A robot's forearm needs its outer cover, which people touch but which bears no working load, at 10 to 35 °C. From the elbow's axis (x toward the wrist at 200) and the forearm's underside, it goes over a beam 56.7 wide (57.4 at its side screws) and 46 high, round about both axes, with M3 threads in both sides at x = 45 and 121, z = 39.5, and in its top at x = 48, and over a motor with its gearbox, up to 42 mm square, at x = 154 that reaches z = 134. A 37 mm hub enters from above at the elbow, where the upper link passes at z = 50; a stay offers an M3 nut inside the left wall at (189, 127), a socket's bezel needs a 23 x 63 opening in the right wall at (194, 78), and a separate top must snap on. If the elbow overruns to 138°, one of two polyurethane pads under the upper link, 10 long, strikes the cover's side at x = 57, z = 42 to 49. The yearly number is 1,000, and the tool may have three slides.

One moulding covers beam and motor: a low part 49 mm high, which passes 1 mm under the upper link, and a tower at the wrist end. PC-ABS, 2.5 mm thick, stands knocks, and at 1,000 a year a mould makes sense. Where the elbow's pad strikes, the beam stands 0.6 mm behind the wall and takes the blow.

The walls draw at 0.75°. Where that brings them nearest to the beam, 0.55 mm stays free on each side, and 0.2 mm at the side screws, so that a slightly small moulding still goes on. The inside corner under the low part's roof therefore has a round of only 0.5 mm, which starts at z = 46, level with the beam's top. A 1 mm round would start 0.5 mm lower and leave only 0.06 mm beside the beam's sharp upper edge at those screws, where a small moulding would catch. In return, the sharper corner bears knocks less well. A pad under the roof's screw bridges the 0.5 mm gap above the beam, so the screw doesn't bend the roof.

The tower is open at the top, and its edge lies in the first of three grooves that run round below the roof. The joint looks like a groove, and the top's two catches hook into slots in the third. Two slides serve the sides.

There is no seam down the length. The price is that the cover comes off only with the forearm.

The part in build123d (millimetres):

```python
"""Wrist cover."""

import functools
import math
from typing import NamedTuple
from build123d import *

UP = (0, 0, 1)
DOWN = (0, 0, -1)
LEFT = (1, 0, 0)
FRONT = (0, -1, 0)
STANDING = (Align.CENTER, Align.CENTER, Align.MIN)
PITCH = {2: 0.4, 2.5: 0.45, 3: 0.5, 4: 0.7, 5: 0.8, 6: 1.0, 10: 1.5}
CLEARANCE = {3: 3.4, 4: 4.5, 5: 5.5, 6: 6.6}
SUNK_HEAD = {3: 6.72, 4: 8.96, 5: 11.2}  # ISO 10642
LEAD_IN = 0.5
DOWEL_PLAY = 1  # each way: of two dowels, one stands in a slot along the line between them
LINK = 200
SLOPE = 10
WALL, DRAFT, EDGE_R = 2.5, 0.75, 1  # of the moulded covers
CORNER_R = 0.5  # inside, under the low part's roof: it starts level with the beam's top, and so clears its sharp edge


class Skin(NamedTuple):
    root: float  # radius about its own axis
    nose: float  # radius about the next
    beam: float  # height of the cover's low part, over the beam
    top: float  # height of the tower
    rear: float  # x of the tower's rear edge at the top
    crest: float  # x where the roof begins to fall
    screws: tuple  # x, z of the side screws
    stay: tuple  # x, z of the screw in the tower's left side
    land: float  # top of the beam's lands under the side screws


FOREARM = Skin(32, 32, 49, 169, 122, 182, ((45, 39.5), (121, 39.5)), (189, 127), 46)
FLANK_LEAN, FOOT_R, FOOT_ANGLE, FOOT_STEP = 8.6, 25, 72, 5
GROOVES = (7.5, 12, 16.5)
GROOVE_W = 1.4
GROOVE_DEPTH = 0.6
ROOF_SINK = 1.5
SEAM = GROOVES[0] - GROOVE_W / 2
CATCH_BACK = 16
CATCH_W = 10
ROOF_SCREW_X = 48
BEZEL_AT = (194, 78)
WELL_SIZE = (23, 63)


class Drive(NamedTuple):
    outside: float  # reducer
    circle: float
    bolts: int
    ring: float  # height of the crossed-roller bearing
    hat: float  # flexspline's flange
    flex: float  # flexspline's diameter
    spline: float  # circular spline's diameter
    spline_h: float
    bearing: tuple  # bore, outside, width
    stator: tuple  # outside, bore, length
    rotor: tuple
    neck: float  # the hub's pilot in the link
    link_circle: float
    link_screw: float

    top = property(lambda j: j.ring + j.hat)
    output = property(lambda j: -1 - j.spline_h)
    hub_foot = property(lambda j: j.output - HUB_FLANGE - HUB_NECK)
    motor = property(lambda j: j.top + ADAPTER_T)
    lower = property(lambda j: j.motor + SPIGOT - j.bearing[2])
    stator_z = property(lambda j: j.motor + MOTOR_FLANGE)
    rotor_z = property(lambda j: j.stator_z + (j.stator[2] - j.rotor[2]) / 2)
    upper = property(lambda j: j.stator_z + j.stator[2] + 3.5)
    roof = property(lambda j: j.upper + j.bearing[2] + 3)
    journal = property(lambda j: j.bearing[0] - 1)  # under wave generator and encoder ring
    land = property(lambda j: j.bearing[0] - 2)  # under the seal; the wave generator passes over it
    pilot = property(lambda j: j.spline - 2)  # the flexspline's bore, which centres the adapter
    tube = property(lambda j: j.bearing[0] - 5)
    lead_hole = property(lambda j: j.stator[0] / 2 - 4.5)
    o_rings = property(lambda j: (j.spline + 3, j.spline - 12))  # middle diameters, under the adapter and on the hub


SIZE_14 = Drive(70, 64, 8, 14, 2.5, 36, 50, 6, (17, 26, 5), (50, 30, 22), (29, 20, 14), 37, 30, 3)
HUB_FLANGE = 4
HUB_NECK = 10
ADAPTER_T = 8
SPIGOT = 2
MOTOR_FLANGE = 4


class Holes(NamedTuple):
    kind: str  # plain, tap, ream, slot (along x, for a dowel), pocket (milled, with a flat floor), or seat: a bored pocket with a lead-in
    d: float
    depth: float
    at: list
    way: tuple = DOWN
    through: bool = True
    sink: float = 0  # countersink
    pocket: tuple = ()  # counterbore: diameter, depth


def sunk(m, depth, at, way=DOWN):
    return Holes("plain", CLEARANCE[m], depth, at, way, sink=SUNK_HEAD[m])


def tan(degrees):
    return math.tan(math.radians(degrees))


def turned(*profile):
    """A solid of revolution about z from corners (diameter, z), or (diameter, z, chamfer)."""
    with BuildPart() as part:
        with BuildSketch(Plane.XZ) as section:
            with BuildLine():
                Polyline([(p[0] / 2, p[1]) for p in profile], close=True)
            make_face()
            for d, z, size in (p for p in profile if len(p) == 3):
                chamfer(section.vertices().sort_by_distance((d / 2, z, 0))[0], size)
        revolve(axis=Axis.Z)
    return part.part


def drill_depth(h):
    """How far the drill's full diameter goes."""
    return h.depth + (0 if h.through else {"tap": 3 * PITCH.get(h.d, 0), "ream": 1}.get(h.kind, 0))


def slot_shape(h):
    with BuildPart() as part:
        with BuildSketch():
            SlotCenterToCenter(2 * DOWEL_PLAY, h.d)
        extrude(amount=-h.depth)
    return part.part


def hole_shape(h):
    core = h.d - PITCH[h.d] if h.kind == "tap" else h.d
    if h.sink:
        mouth = [(0, 1.5), (h.sink, 1.5), (h.sink, 0), (h.d, (h.d - h.sink) / 2)]
    elif h.pocket:
        mouth = [(0, 0), (h.pocket[0], 0), (h.pocket[0], -h.pocket[1]), (h.d, -h.pocket[1])]
    elif h.kind == "seat":
        mouth = [(0, 0), (h.d + 2 * LEAD_IN, 0), (h.d, -LEAD_IN)]
    else:
        mouth = [(0, 0), (h.d, 0)]
    end = [(h.d, -h.depth)]
    if h.through or h.kind in ("seat", "pocket"):
        return turned(*mouth, *end, (0, -h.depth))
    if core < h.d:
        end += [(core, -h.depth), (core, -drill_depth(h))]
    return turned(*mouth, *end, (0, -drill_depth(h) - 0.3 * core))


def mouths(h, above=0):
    """A place at each hole with z pointing out of it: where a screw's head bears, if it lies so far above."""
    out = -Vector(h.way)
    return [Plane(Vector(p) + out * above, z_dir=out).location for p in h.at]


def drill(holes):
    """Takes these holes out of the part that is being built."""
    for h in holes.values():
        cutter = slot_shape(h) if h.kind == "slot" else hole_shape(h)
        add([place * cutter for place in mouths(h)], mode=Mode.SUBTRACT)


def oval(x0, r0, x1, r1, z=0):
    """The outline round two circles on the x axis, at height z."""
    s = (r0 - r1) / (x1 - x0)
    c = math.sqrt(1 - s * s)
    a, b = (x0 + r0 * s, r0 * c), (x1 + r1 * s, r1 * c)
    with BuildSketch(Plane.XY.offset(z)) as outline:
        with BuildLine():
            Line((a[0], -a[1]), (b[0], -b[1]))
            ThreePointArc((b[0], -b[1]), (x1 + r1, 0), b)
            Line(b, a)
            ThreePointArc(a, (x0 - r0, 0), (a[0], -a[1]))
        make_face()
    return outline.sketch


def half_width(link, x, z=0):
    return link.root + (link.nose - link.root) * x / LINK - z * tan(DRAFT)


def roof_slab(top, crest, upper, lower):
    """The layer from upper to lower under a roof that is level up to its crest and falls from there."""
    with BuildPart() as part:
        with BuildSketch(Plane.XZ) as side:
            line = [(crest - 150, top), (crest, top), (crest + 80, top - 80 * tan(SLOPE))]
            Polygon(*[(x, z - lower) for x, z in line], *[(x, z - upper) for x, z in reversed(line)], align=None)
            fillet([v for v in side.vertices() if abs(v.X - crest) < 0.01], 60)
        extrude(amount=60, both=True)
    return part.part


def roof_edges(part, top):
    """Where a roof meets the walls under it."""
    roof = [face for face in part.faces() if face.normal_at().Z > 0.9 and face.center().Z > top - 20]
    edges = [edge for face in roof for edge in face.edges()]
    return [edge for edge in edges if sum(map(edge.is_same, edges)) == 1]


def tower_section(link, rear, z, inset):
    """The tower at height z: its round back, which begins at x = rear, runs tangent into the link's sides."""
    taper = (link.nose - link.root) / LINK
    r = (half_width(link, rear, z) - inset) / (1 - taper)
    return oval(rear + r, r, LINK, half_width(link, LINK, z) - inset, z)


def flank(link, inset):
    """Places (x, z) on the tower's back: up the sweep at its foot, then its top."""
    lean, end = math.radians(FLANK_LEAN), math.radians(FOOT_ANGLE)
    z = link.beam + FOOT_STEP + FOOT_R * math.sin(end)
    x = link.rear - (link.top - z + FOOT_R * math.sin(lean)) * math.tan(lean) - FOOT_R * math.cos(lean)
    sweep = [(x + (FOOT_R + inset) * math.cos(a), z - (FOOT_R + inset) * math.sin(a)) for a in (end + (lean - end) * k / 5 for k in range(6))]
    return sweep, (sweep[-1][0] + (link.top + 2 - sweep[-1][1]) * math.tan(lean), link.top + 2)


@functools.cache
def tower(link, inset):
    sweep, top = flank(link, inset)
    with BuildPart() as part:
        loft([tower_section(link, x, z, inset) for x, z in (sweep[-1], top)], ruled=True)
    return part.part


@functools.cache
def link_body(link, inset=0):
    """A link's skin as one solid, or with an inset the room in it."""
    sweep, _ = flank(link, inset)
    ledge, corner = link.beam - inset, CORNER_R * (inset == WALL)
    with BuildPart() as part:
        extrude(oval(0, link.root - inset, LINK, link.nose - inset), ledge, dir=UP, taper=DRAFT)
        if corner:  # the inside corner over the beam is round
            fillet(part.faces().sort_by(Axis.Z)[-1].edges(), corner)
        loft([tower_section(link, sweep[0][0] - 0.3, ledge - 2 * corner, inset), tower_section(link, *sweep[0], inset)], ruled=True)
        loft([tower_section(link, x, z, inset) for x, z in sweep])
        add(tower(link, inset))
        add(roof_slab(link.top, link.crest, -30, inset + ROOF_SINK * bool(inset)), mode=Mode.SUBTRACT)
        fillet(roof_edges(part, link.top), EDGE_R)
    return part.part


def grooves(top, crest, inner):
    """The three grooves under a roof, as deep as the body inner."""
    return [roof_slab(top, crest, z - GROOVE_W / 2, z + GROOVE_W / 2) - inner for z in GROOVES]


def cover_holes(link):
    sink = 0.15 if link.root == link.nose else 0.25
    holes = lambda spots, side: sunk(3, WALL + 0.2, [(x, side * (half_width(link, x, z) - sink), z) for x, z in spots], (0, -side, 0))
    return {"left": holes(link.screws, 1), "right": holes(link.screws, -1), "stay": holes([link.stay], 1)}


def across(link, width, upper, lower):
    """A bar right across the tower at its catches, from upper to lower under the roof."""
    with BuildPart() as part, Locations((link.crest - CATCH_BACK, 0, link.top - lower)):
        Box(width, 120, lower - upper, align=STANDING)
    return part.part


def catch_slots(link):
    return across(link, CATCH_W + 1, GROOVES[2] - GROOVE_W / 2, GROOVES[2] + GROOVE_W / 2) - link_body(link, WALL)


def link_cover(link, j):
    """It has no seam below its grooves, so it comes off only with its link; what is inside is reached through the tower's top and from below."""
    with BuildPart() as part:
        add(link_body(link))
        add([link_body(link, WALL), *grooves(link.top, link.crest, tower(link, GROOVE_DEPTH))], mode=Mode.SUBTRACT)
        add([roof_slab(link.top, link.crest, -1, SEAM), catch_slots(link)], mode=Mode.SUBTRACT)
        drill({"hub": Holes("plain", j.neck + 2, WALL + 0.2, [(0, 0, link.beam)]), **cover_holes(link)})
    return part.part


BEZEL = Plane((BEZEL_AT[0], -half_width(FOREARM, *BEZEL_AT), BEZEL_AT[1]), LEFT, FRONT).location


def bezel_window():
    with BuildPart() as part:
        with BuildSketch(Plane.XY.offset(-WALL - 1.5)):
            RectangleRounded(WELL_SIZE[0] + 0.2, WELL_SIZE[1] + 0.2, 5.1)
        extrude(amount=8, taper=-1)
    return BEZEL * part.part


ROOF_HOLES = {"screw": sunk(3, WALL + 0.5, [(ROOF_SCREW_X, 0, FOREARM.beam)])}

under = FOREARM.beam - WALL
with BuildPart() as part:
    add(link_cover(FOREARM, SIZE_14))
    add(bezel_window(), mode=Mode.SUBTRACT)
    with Locations((ROOF_SCREW_X, 0, 0)):  # the pad that the roof's screw draws down on the beam
        add(turned((0, under - 0.5), (9, under - 0.5), (10, under), (0, under)))
    drill(ROOF_HOLES)

result = part.part
```
